- Front wall of a robot's wrist. It carries the bearing neck of the rolling tool spindle.
- Measured from the spindle's axis; x sideways, z up (mm).
- Bearing neck: 60 outside, goes through the wall. Its 80 mm flange lies on the front face, with four screw holes for M5 on a 70 mm circle at 45°.
- Two ties on the rear face lead to the motor's wall and fix the gears' distance: 8 mm dowels at (±48, −10), M6 threads 17 above and below each.
- Sheet housing round it: inside at x ±67, floor z −97, roof z 38, upper corners cut from (67, 14) to (52, 38). M5 screws come in through roof and floor at x ±42, and through each side at z −15 and −65.
- Worst load: a disruptor's recoil, 3.5 kN rearward, 93 mm off the axis.
- Outdoors, 20 a year.

Recoil decides this wall: 3.5 kN at 93 mm tilt the neck with about 330 N m. I mill the wall from 12 mm 6061 plate and bore it 60 mm for the neck. The thrust presses the neck's flange against the front face, so the four M5 screws have only the tilting to hold. Their threads run through the full 12 mm.

The neck's bore and the two dowel holes are made in one set-up, because together they place the spindle against the motor. The ties sit beside the bore, with about 15 mm of metal between bore and dowel.

The wall fills the housing to its sides and takes screws from the roof, the floor and both sides. It thus squares up the sheet and passes the load on. Over the bore 8 mm remain to the roof, and the roof's screws stand outside that thin part.

CAD program (CadQuery, mm):

```python
"""Wrist front wall. The origin is the wrist's hinge pin: the spindle's axis lies at z = -15, and the wall's front face at y = -270, looking toward -y."""

import math
import cadquery as cq

WRIST_TO, WRIST_HALF, WRIST_ROOF_HALF, WRIST_TOP, WRIST_BOTTOM, WRIST_T, WALL_T = 270, 70, 54, 26, -115, 3, 12
ROLL_V = -15
NECK_D = 60
TIE_X = 48
TIE_V = -25
TIE_PITCH = 34
DOWEL_D = 8
PITCH = {3: 0.5, 4: 0.7, 5: 0.8, 6: 1, 8: 1.25, 10: 1.5, 12: 1.75}
TAP_DRILL = {3: 2.5, 4: 3.3, 5: 4.2, 6: 5, 8: 6.8, 10: 8.5, 12: 10.2}
CLEARANCE = {3: 3.4, 4: 4.5, 5: 5.5, 6: 6.6, 8: 9, 10: 11, 12: 13.5}
BOTH = (1, -1)
FRONT_U = WRIST_TO - WALL_T / 2


def tapped(body, plane, points, d, length, grip):
    """Blind tapped holes for a set of screws, with the tap drill running on."""
    depth = length - grip + math.ceil(1.5 * PITCH[d])
    return (
        body.copyWorkplane(cq.Workplane(plane))
        .pushPoints(points)
        .cboreHole(TAP_DRILL[d], d, depth, depth + math.ceil(2.5 * PITCH[d]))
    )


half, top, bottom = WRIST_HALF - WRIST_T, WRIST_TOP - WRIST_T, WRIST_BOTTOM + WRIST_T
wall = (
    cq.Workplane("XZ", origin=(0, WALL_T - WRIST_TO, 0))
    .polyline([
        (half, bottom), (half, -1.5), (WRIST_ROOF_HALF - 2, top),
        (2 - WRIST_ROOF_HALF, top), (-half, -1.5), (-half, bottom),
    ])
    .close()
    .extrude(WALL_T)
)
wall = wall.edges("|Y").edges("not <Z").fillet(6)
wall = wall.edges("|Y").edges("<Z").fillet(1)

# Wrist shell screws
roof = cq.Plane(origin=(0, -FRONT_U, top), xDir=(1, 0, 0), normal=(0, 0, 1))
wall = tapped(wall, roof, [(i * 42, 0) for i in BOTH], 5, 12, WRIST_T)
for i in BOTH:
    side = cq.Plane(origin=(i * half, -FRONT_U, 0), xDir=(0, 0, 1), normal=(i, 0, 0))
    wall = tapped(wall, side, [(-30, 0), (-80, 0)], 5, 12, WRIST_T)

# Wrist floor screws
floor = cq.Plane(origin=(0, -FRONT_U, bottom), xDir=(1, 0, 0), normal=(0, 0, -1))
wall = tapped(wall, floor, [(i * 42, 0) for i in BOTH], 5, 12, WRIST_T)

# Neck and its screws
wall = (
    wall.copyWorkplane(cq.Workplane("XZ", origin=(0, -WRIST_TO, ROLL_V)))
    .hole(NECK_D)
    .polarArray(70 / 2, 45, 360, 4)
    .hole(5)
)

# Wrist tie dowels and screws
result = (
    wall.copyWorkplane(cq.Workplane("XZ", origin=(0, -WRIST_TO, TIE_V)))
    .pushPoints([(i * TIE_X, 0) for i in BOTH])
    .hole(DOWEL_D)
    .rarray(2 * TIE_X, TIE_PITCH, 2, 2)
    .hole(CLEARANCE[6])
)
```
